Design the top member of the leg frame that stands against the left side of a wooden chest. It joins a front and a rear leg and holds the case between them. Datum: floor, case front plane and the case side's outer face; mm.

- Both legs are oak, 30 thick, and end in slanted faces. The front one runs from 58.3 back and 254 up to 21.0 back and 290 up. The rear one runs from 357.6 and 254 to 391.5 and 290. The legs' long edges have 5 mm rounds, and each slanted face cuts through a 20 mm curve at the frame's upper outer corner and an 8 mm curve at its inner corner.
- Each slanted face has two 8 mm pins, 264 up and 6.5 either side of mid-thickness, reaching 20 horizontally.
- The case side has three 8 mm pins standing 18 out, 272 up, at 144, 224 and 304 back.
- The frame carries up to 1,310 N.
- People brush past it, so no sharp edges.
- Yearly need: 600.

Solid oak matches the legs, with the grain running from leg to leg. The piece is 30 thick and 36 high, to meet the legs flush, and about 360 long at its longest. At the inner corners its curves reach 2 mm lower, so the blank must be at least 38 high.

The ends are mitred to the legs' slants. Mitred faces are largely end grain, which glues poorly, so each end has two 8.1 mm holes, 21 deep, for the pins. Three more on the case side are 19 deep and leave 11 mm of oak outside them. If those three pins carried everything, each would see 1,310 / 3 / 50 = 9 MPa in shear.

The long edges have 5 mm rounds. The upper outer corners turn with a 20 mm radius and the inner corners with 8 mm, and the mitres cut through both curves, so they continue into the legs. The rail is routed from a blank on both faces, then bored.

The model, in CadQuery:

```python
"""Left frame rail."""

from math import radians, tan
import cadquery as cq

DEPTH = 440
DOWEL_D, DOWEL_L, LONG_DOWEL_L = 8, 30, 40
DOWEL_HOLE, GLUE_ROOM = DOWEL_D + 0.1, 1
IN_FACE = 12  # a case dowel's length in the face of a board
EDGE_BORE = DOWEL_L - IN_FACE + GLUE_ROOM
BASE_BORE = LONG_DOWEL_L / 2 + GLUE_ROOM
BASE_DOWELS = (-6.5, 6.5)
FRAME_T, FRAME_TOP, FRAME_RAIL_H = 30, 290, 36
LEG_TOP_W, LEG_FOOT_W = 38, 24
CORNER_R, CROOK_R, ROUND_R = 20, 8, 5
FRONT, REAR = -1, 1
RAKE = {FRONT: 1, REAR: 6.5}  # of each leg's outer edge
FOOT_SPAN = 384
PAD_H = 5
CROOK_Z = FRAME_TOP - FRAME_RAIL_H
MITRE_DOWEL_Z = CROOK_Z + 10
FRAME_DOWELS = [(y, CROOK_Z + FRAME_RAIL_H / 2) for y in (144, 224, 304)]  # between frame rail and case side
BOTH = (-1, 1)


def foot_y(end):
    return (DEPTH + end * FOOT_SPAN) / 2


def leg_outer(end, z):
    return foot_y(end) + end * (LEG_FOOT_W / 2 - (z - PAD_H) * tan(radians(RAKE[end])))


def leg_inner(end, z):
    return leg_outer(end, z) - end * (LEG_FOOT_W + (LEG_TOP_W - LEG_FOOT_W) * (z - PAD_H) / (CROOK_Z - PAD_H))


def mitre_y(end, z):
    crook, corner = leg_inner(end, CROOK_Z), leg_outer(end, FRAME_TOP)
    return crook + (corner - crook) * (z - CROOK_Z) / FRAME_RAIL_H


def leg_corners(end):
    return [(leg_outer(end, FRAME_TOP), FRAME_TOP), (leg_outer(end, PAD_H), PAD_H), (leg_inner(end, PAD_H), PAD_H), (leg_inner(end, CROOK_Z), CROOK_Z)]


def frame():
    """The whole left-hand frame, which the mitres part into two legs and a rail."""
    whole = (
        cq.Workplane("YZ")
        .polyline(leg_corners(FRONT) + leg_corners(REAR)[::-1])
        .close()
        .extrude(-FRAME_T)
    )
    whole = whole.edges("|X and >Z").fillet(CORNER_R)
    whole = whole.edges("|X").filter(lambda e: abs(e.Center().z - CROOK_Z) < 0.01).fillet(CROOK_R)
    whole = whole.faces("|X").edges().filter(lambda e: e.Center().z > PAD_H + 1).fillet(ROUND_R)

    case_bores = cq.Workplane("YZ").pushPoints(FRAME_DOWELS).circle(DOWEL_HOLE / 2).extrude(-EDGE_BORE)
    whole = whole.cut(case_bores)
    for end in BOTH:
        mitre_bores = (
            cq.Workplane("XZ", origin=(-FRAME_T / 2, mitre_y(end, MITRE_DOWEL_Z), MITRE_DOWEL_Z))
            .pushPoints([(x, 0) for x in BASE_DOWELS])
            .circle(DOWEL_HOLE / 2)
            .extrude(BASE_BORE, both=True)
        )
        whole = whole.cut(mitre_bores)
    return whole


def rail_zone():
    """The room between the two mitres."""
    low, high = CROOK_Z - CROOK_R, FRAME_TOP + 1
    return (
        cq.Workplane("YZ")
        .polyline([(mitre_y(end, z), z) for end, z in ((FRONT, low), (REAR, low), (REAR, high), (FRONT, high))])
        .close()
        .extrude(-FRAME_T)
    )


result = frame().intersect(rail_zone())
```
